Two of these double gears go into each robot, so 200,000 a year. The part takes the motor's speed down and hands it to the next gear. It turns on a fixed steel pin of 2 mm, between two bosses of 4.4 mm diameter that stand 9.4 mm apart.

Datum: pin axis, and a plane 0.2 mm from the motor-side boss. The motor's pinion is acetal, module 0.5, 12 teeth, shift +0.25, 14 mm away, from -0.4 to 4.6 mm. The next gear is acetal, module 0.6, 48 teeth, shift -0.25, 18 mm away, from 4.8 to 9 mm. This stage pair needs 3.67 to 1, then 4 to 1. The motor gives 4 mN m, 20 when stalled, at 4,600 rpm. Closed case, greased, both directions.

The ratios give 44 teeth of module 0.5 on the large wheel and 12 of module 0.6 on the small one, in one moulding 9 mm long. Both neighbours are acetal, so this one is nylon: unlike plastics wear each other less.

The small teeth work hardest. At stall they pass 20 × 3.67 = 73 N mm, or 73 / 3.6 = 20.3 N. Over 4.2 mm of contact, with a form factor of about 0.3, that is 20.3 / (4.2 × 0.6 × 0.3) = 27 MPa at the root. A shift of +0.25 thickens them.

The large wheel is 4.2 mm wide. I core it out by 2.2 mm between hub and rim, which leaves a 2 mm web and a 1.6 mm rim, so that it shrinks evenly and stays round. The gate's mark goes on a small pad 5.5 mm from the axis, well outside the 4.4 mm boss on which the hub runs. The bore is 2.1 mm, for play on the pin.

The part in FreeCAD (millimetres):

```python
"""First gear."""

import math
import FreeCAD as App
import Part
from FreeCAD import Vector

WHEEL_STAGES = ((0.5, 12, 44), (0.6, 12, 48), (0.6, 14, 54))  # module, pinion, wheel: 56.6 to 1
GEAR_W = 4.2
GEAR_L = 9
SHIFT = 0.25
BACKLASH = 0.12
PIN_D = 2
GATE_PAD_R, GATE_PAD_D = 5.5, 2.2  # a pad on a gear's web carries the gate's mark, clear of the thrust face


def polar(radius, angle):
    return Vector(radius * math.cos(math.radians(angle)), radius * math.sin(math.radians(angle)), 0)


def gear(module, teeth, shift, turn=0):
    """Involute spur teeth of 20 degrees; at turn 0 a tooth points along x."""
    pressure, pitch_r = math.radians(20), module * teeth / 2
    base_r, tip_r, root_r = pitch_r * math.cos(pressure), pitch_r + module * (1 + shift), pitch_r - module * (1.25 - shift)
    start_r = max(base_r, root_r)

    def half(r):
        roll = math.acos(base_r / max(r, base_r))
        return math.degrees((math.pi / 2 + 2 * shift * math.tan(pressure) - BACKLASH) / teeth + math.tan(pressure) - pressure - math.tan(roll) + roll)

    edges, step = [], 360 / teeth
    for middle in (turn + k * step for k in range(teeth)):
        low, high = [[polar(r, middle + side * half(r)) for r in (root_r, start_r, (start_r + tip_r) / 2, tip_r)] for side in (-1, 1)]
        if start_r > root_r:
            edges.append(Part.LineSegment(low[0], low[1]).toShape())
        edges.append(Part.Arc(low[1], low[2], low[3]).toShape())
        edges.append(Part.LineSegment(low[3], high[3]).toShape())
        edges.append(Part.Arc(high[3], high[2], high[1]).toShape())
        if start_r > root_r:
            edges.append(Part.LineSegment(high[1], high[0]).toShape())
        edges.append(Part.LineSegment(high[0], polar(root_r, middle + step - half(root_r))).toShape())
    return Part.Face(Part.Wire(edges))


def drawn(diameter, height, draft, at=Vector(0, 0, 0)):
    """A round solid standing on z = 0, its side leaning in toward the tip."""
    radius = diameter / 2
    return Part.makeCone(radius, radius - height * math.tan(math.radians(draft)), height, at)


def gear_web(module, teeth, hub_d, depth=2.2):
    """Cores a wheel out between hub and rim."""
    return drawn(module * (teeth - 3) - 3.2, depth, 3).cut(drawn(hub_d, depth, -3))


def gate_pad():
    return drawn(GATE_PAD_D, GEAR_W - 1, -3, Vector(GATE_PAD_R, 0, 0))


wheel = WHEEL_STAGES[0][::2]
small = WHEEL_STAGES[1][:2]

part = gear(*wheel, -SHIFT, 180 / wheel[1]).extrude(Vector(0, 0, GEAR_W))
pinion = gear(*small, SHIFT).extrude(Vector(0, 0, GEAR_L - GEAR_W))
part = part.fuse(pinion.translated(Vector(0, 0, GEAR_W)))
part = part.cut(gear_web(*wheel, 6))
part = part.fuse(gate_pad())
part = part.cut(Part.makeCylinder((PIN_D + 0.1) / 2, GEAR_L))

result = part.removeSplitter()
Part.show(result)
```
